- Locates a small motor between two plastic rails, so that its gear mesh cannot shift when knocked.
- Datum: midway between the rails, at the floor of their notches; x across, y forward, z up (mm).
- Rails at x ±10.5 to ±11.3. Each has a notch 7.9 long and 0.5 deep, centred on y 0, its outer edge chamfered 0.4 over the middle 2.8. A shoulder outside each rail lies at z −1.5.
- Motor: a 12 mm round with two flats 10 apart, the lower at z −4.5, axis at z 0.5, ends at y 7.1 and −7.9. A 4 mm nose stands out in front and a 5 mm boss behind.
- The motor goes in nose first with its tail raised.
- M2 screws pass at x ±9.45, y ±2.6.
- A clamp presses the motor down with 12 N.
- Room: y up to 10 in front, z down to −11.7.
- 2,000 a year, indoors.

Every direction but up, where the clamp presses, gets a metal stop, so the mesh does not depend on friction. One 0.5 mm stainless sheet, laser-cut and bent, does this without a press tool.

The motor lies on the floor of a trough. The legs stand 11.9 mm apart and end below the can's widest line, leaving about 0.02 mm a side. A front tab, 2.5 mm high, stops the can 0.5 mm below the nose, with 0.1 mm of play. The rear tab is only 1.3 mm high and has 0.25 mm, so the raised tail can be lowered past it.

Flanges carry the trough on the rails. Where they cross, they narrow to 7.8 mm tongues, which lie in the notches. Shoulders inside each rail and a lip outside leave 0.05 mm of play. The lips drop 1.2 mm, 0.3 mm short of the shoulder below. Reliefs beside them let them bend cleanly.

Four 2.2 mm holes pass the screws.

CAD program (build123d, mm):

```python
"""Saddle. Seat for an N20 motor, 12 x 10 x 15. The can lies on the floor, between two tabs.
Each flange's tongue lies in a rail's notch, at z = 0, with its shoulders inside the rail and a lip outside."""

from build123d import *

CHANNEL_INSIDE = 23
WALL = 0.8
STEP_IN = 1
RAIL_Z = 13
NOTCH_DEPTH = 0.5  # in each rail, for the saddle's tongue
MOTOR_FLATS = 10
CAN_LENGTH = 14
CAP_LENGTH = 1
SADDLE_SHEET = 0.5
SADDLE_LENGTH = 23.5
SADDLE_WIDTH = 9
SADDLE_CLIP = 0.4
SADDLE_SEAT = 11.9  # between the legs, which end below the can's widest line and clear its flanks by about 0.02
SADDLE_RADIUS = 2.5
BEND_RADIUS = 0.5
SADDLE_PLAY = 0.05  # to the notches' ends and to both sides of each rail
TONGUE_WIDTH = 7.8  # of the flange where it crosses the rail
LIP_WIDTH, LIP_DROP = 1.8, 1.2
LIP_RELIEF_WIDTH, LIP_RELIEF_DEPTH = 0.5, 0.25
FRONT_STOP = (5, 2.5, 0.1)  # width, height and play of the tab ahead of the can, under its nose
REAR_STOP = (3, 1.3, 0.25)  # the same behind the cap, under its boss
SCREW_HOLE = 2.2
SCREW_SPACING = 5.2
NUT_FLATS = 4
NUT_PLAY = 0.05  # to the wall, which keeps the nut from turning
AXLE_Z = 13
MOTOR_Y = -10.4  # front of the can; this, MOUNT_Y, AXLE_Z and RAIL_Z are counted from the whole gearbox's origin
MOUNT_Y = -17.5
RAIL_OUTSIDE_X = CHANNEL_INSIDE / 2 - STEP_IN + WALL
FLANGE_Z = RAIL_Z - NOTCH_DEPTH
SADDLE_DEPTH = FLANGE_Z - AXLE_Z + MOTOR_FLATS / 2
TONGUE_X = RAIL_OUTSIDE_X - WALL - SADDLE_PLAY
LIP_X = RAIL_OUTSIDE_X + SADDLE_PLAY
LIP_ROOT_X = LIP_X - BEND_RADIUS - LIP_RELIEF_DEPTH
SCREW_X = (CHANNEL_INSIDE - NUT_FLATS) / 2 - NUT_PLAY
SCREW_HOLES = [(x, y) for x in (-SCREW_X, SCREW_X) for y in (-SCREW_SPACING / 2, SCREW_SPACING / 2)]
MOTOR_BACK = -CAN_LENGTH - CAP_LENGTH
MOTOR_STOPS = [(1, MOTOR_Y - MOUNT_Y + FRONT_STOP[2], *FRONT_STOP[:2]), (-1, MOUNT_Y - MOTOR_Y - MOTOR_BACK + REAR_STOP[2], *REAR_STOP[:2])]


def bent_strip(corners, bends):
    """The section of a bent strip; bends are (x, y, radius) at its corners."""
    with BuildSketch() as section:
        Polygon(*corners, align=None)
        for x, y, radius in bends:
            fillet(section.vertices().sort_by_distance((x, y))[0], radius)
    return section.sketch


t, r, leg, tip, floor = SADDLE_SHEET, BEND_RADIUS, SADDLE_SEAT / 2, SADDLE_LENGTH / 2, -SADDLE_DEPTH
side = [(leg + t, floor - t), (leg + t, 0), (tip, 0), (tip, t), (leg, t), (leg, floor)]
bends = [(leg + t, floor - t, SADDLE_RADIUS + t), (leg, floor, SADDLE_RADIUS), (leg + t, 0, r), (leg, t, r + t)]
trough = bent_strip(side + [(-x, z) for x, z in reversed(side)], bends + [(-x, z, radius) for x, z, radius in bends])
lip = bent_strip([(LIP_ROOT_X, 0), (LIP_X, 0), (LIP_X, -LIP_DROP), (LIP_X + t, -LIP_DROP), (LIP_X + t, t), (LIP_ROOT_X, t)], [(LIP_X, 0, r), (LIP_X + t, t, r + t)])
tabs = [bent_strip([(0, floor - t), (y + t, floor - t), (y + t, floor + height), (y, floor + height), (y, floor), (0, floor)], [(y, floor, r), (y + t, floor - t, r + t)])
        for _, y, _, height in MOTOR_STOPS]
with BuildPart() as saddle:
    extrude(Plane.XZ * trough, amount=SADDLE_WIDTH / 2, both=True)
    with BuildSketch():
        with PolarLocations(TONGUE_X, 2):
            Rectangle(tip, SADDLE_WIDTH, align=(Align.MIN, Align.CENTER))
        Rectangle(4 * tip, TONGUE_WIDTH, mode=Mode.SUBTRACT)
    extrude(amount=t, mode=Mode.SUBTRACT)
    ends = saddle.edges().filter_by(Axis.Z).group_by(Axis.X)
    chamfer(ends[0] + ends[-1], SADDLE_CLIP)
    with Locations(*SCREW_HOLES):
        Hole(SCREW_HOLE / 2)
    # lips, between reliefs
    with BuildSketch():
        with PolarLocations(LIP_ROOT_X, 2):
            Rectangle(tip, LIP_WIDTH + 2 * LIP_RELIEF_WIDTH, align=(Align.MIN, Align.CENTER))
    extrude(amount=t, mode=Mode.SUBTRACT)
    for turn in (0, 180):
        extrude(Rot(0, 0, turn) * (Plane.XZ * lip), amount=LIP_WIDTH / 2, both=True)
    # tabs at both ends of the motor
    for tab, (way, _, width, _) in zip(tabs, MOTOR_STOPS):
        extrude(Rot(0, 0, 90 * way) * (Plane.XZ * tab), amount=width / 2, both=True)

result = saddle.part
```
